- Job: close the gap between a prosthetic hand and its forearm, and give the other hand a hold when the wrist is turned or taken off.
- Datum: the wrist axis; x counts toward the elbow from the hand's base.
- The hand ends in a 50 mm round rim whose rear face is at x = 1.5. It turns; the collar does not.
- The forearm starts at x = 14, also 50 mm round.
- An aluminium ring, 46 mm across, stands out of the forearm to x = 4.1 and carries the collar.
- A 44 mm flange on the hand turns inside, up to x = 4.
- Grip features may rise 1.5 mm above the 50 mm surface.
- Turning torque: about 1 N m.
- Sweat, rain and knocks. 250 a year.

The collar has to stay still on the ring while the hand turns 0.3 mm away, so it runs from x = 1.8 to 14. Its 46.3 mm bore leaves 0.15 mm all round the ring for adhesive and clears the turning flange by 1.15 mm. With a 50 mm outside the wall is 1.85 mm.

Bonding is enough: 1 N m at 23 mm radius is 43 N, spread over about 1,400 mm² of ring, or 0.03 MPa.

Ten raised pads give the fingers a hold, five at the back and five at the palm side. They stand 0.8 mm high and 16 degrees apart, with sloping flanks and round corners. The outer edges are rounded by 0.6 mm. One 2 mm hole goes through the wall.

PA12 is printed in powder and lacquered. At 250 a year this needs no mould, and the pads on its two sides need no slides.

The model, in CadQuery:

```python
"""Wrist collar."""

import cadquery as cq

PRINT_PLAY = 0.3
WRIST_D = 50
RING_D = 46
COLLAR_FRONT, COLLAR_PADS, COLLAR_PAD_STEP, COLLAR_HOLE = 1.8, 5, 16, 2
RING_SCREW_ANGLES = (50, 140, 230, 320)
FOREARM_FRONT = 14


r, middle = WRIST_D / 2, (COLLAR_FRONT + FOREARM_FRONT) / 2

collar = (
    cq.Workplane("YZ", origin=(COLLAR_FRONT, 0, 0))
    .circle(r)
    .extrude(FOREARM_FRONT - COLLAR_FRONT)
    .faces("<X or >X")
    .edges()
    .fillet(0.6)
    .faces(">X")
    .workplane()
    .hole(RING_D + PRINT_PLAY)
)

pad_foot = cq.Sketch().rect(9.4, 6).vertices().fillet(1.8).reset()
pad_top = cq.Sketch().rect(8, 4.6).vertices().fillet(1.2).reset()
pad = (
    cq.Workplane("XY", origin=(middle, 0, r - 0.5))
    .placeSketch(pad_foot, pad_top.moved(cq.Location((0, 0, 0.5 + 0.8))))
    .loft()
)
for centre in (90, 270):  # grip pads, at the back and at the palm side
    for k in range(COLLAR_PADS):
        angle = centre + (k - COLLAR_PADS // 2) * COLLAR_PAD_STEP
        collar = collar.union(pad.rotate((0, 0, 0), (1, 0, 0), angle))

screw_hole = (
    cq.Workplane("XY", origin=(middle, 0, r + 1))
    .circle(COLLAR_HOLE / 2)
    .extrude(-4)
    .rotate((0, 0, 0), (1, 0, 0), RING_SCREW_ANGLES[0])
)

result = collar.cut(screw_hole)
```
